An off-circuit tap changer under transformer oil has three identical decks, one per phase, spaced along a turning shaft. Each deck is the insulating plate that holds the fixed contacts. The datum is the shaft's axis.
- Shaft 20 mm, turning freely.
- Four M8 insulating posts on a 130 mm square.
- Six copper contacts at 50 mm radius, 30° apart, symmetrical about the downward line. Heads are 15 mm across. Their knurled shanks, 12.08 mm across and 10 mm long, press in from the front, and a cable lug is tightened against each shank's end.
- A sprung shoe pushes on two neighbouring contacts with 27 N.
- Up to 3.5 kV between neighbours in service, more on impulse.
- Hot oil for decades; the lug joints must not loosen.
- 600 a year.

The lug joints decide the thickness. I make the plate 8 mm, so each 10 mm shank stands 2 mm proud at the back. The lug then clamps on copper, and slow creep of the plastic can't slacken it.

The material is G10 glass-epoxy sheet. It insulates, stands hot oil and is stiff enough for a 27 N push. At this volume it is routed and drilled from sheet, with no mould.

The six contact holes are 12.0 mm, so the knurled shanks bite with 0.08 mm of interference. At 50 mm radius neighbouring heads are 25.9 - 15 = 10.9 mm apart, across the working 3.5 kV.

The centre hole is 20.5 mm and lets the shaft turn without rubbing. Post holes are 8.2 mm, a close fit, because the posts alone keep the decks in line. The outline, 160 mm square with 15 mm corner radii, leaves about 11 mm of laminate outside each post hole.

CAD program (FreeCAD, mm):

```python
"""Tap deck."""

import FreeCAD as App
import Part
from FreeCAD import Vector
from math import cos, radians, sin

M8 = 8
SLIP = 0.2  # play of a cut hole or slot on what it keys
TAPS = 5
TAP_STEP = 30
TAP_R = 50
TAP_SHAFT_D = 20
DECK_SIZE = 160
DECK_R = 15
DECK_T = 8
DECK_POSTS = 130
CONTACT_HOLE = 12
CONTACT_ANGLES = [270 + (k - TAPS / 2) * TAP_STEP for k in range(TAPS + 1)]


def polar(r, angle):
    return r * cos(radians(angle)), r * sin(radians(angle))


bore = TAP_SHAFT_D + 0.5
places = [polar(TAP_R, a) for a in CONTACT_ANGLES]
hole = CONTACT_HOLE


def drill(x, y, d):
    return Part.makeCylinder(d / 2, DECK_T + 2, Vector(x, y, -DECK_T - 1))


deck = Part.makeBox(DECK_SIZE, DECK_SIZE, DECK_T, Vector(-DECK_SIZE / 2, -DECK_SIZE / 2, -DECK_T))
corners = [e for e in deck.Edges if abs(e.CenterOfMass.z + DECK_T / 2) < 0.01]
deck = deck.makeFillet(DECK_R, corners)

holes = [drill(0, 0, bore)]
for x in (-DECK_POSTS / 2, DECK_POSTS / 2):
    for y in (-DECK_POSTS / 2, DECK_POSTS / 2):
        holes.append(drill(x, y, M8 + SLIP))
for x, y in places:
    holes.append(drill(x, y, hole))

result = deck.cut(holes)
Part.show(result)
```
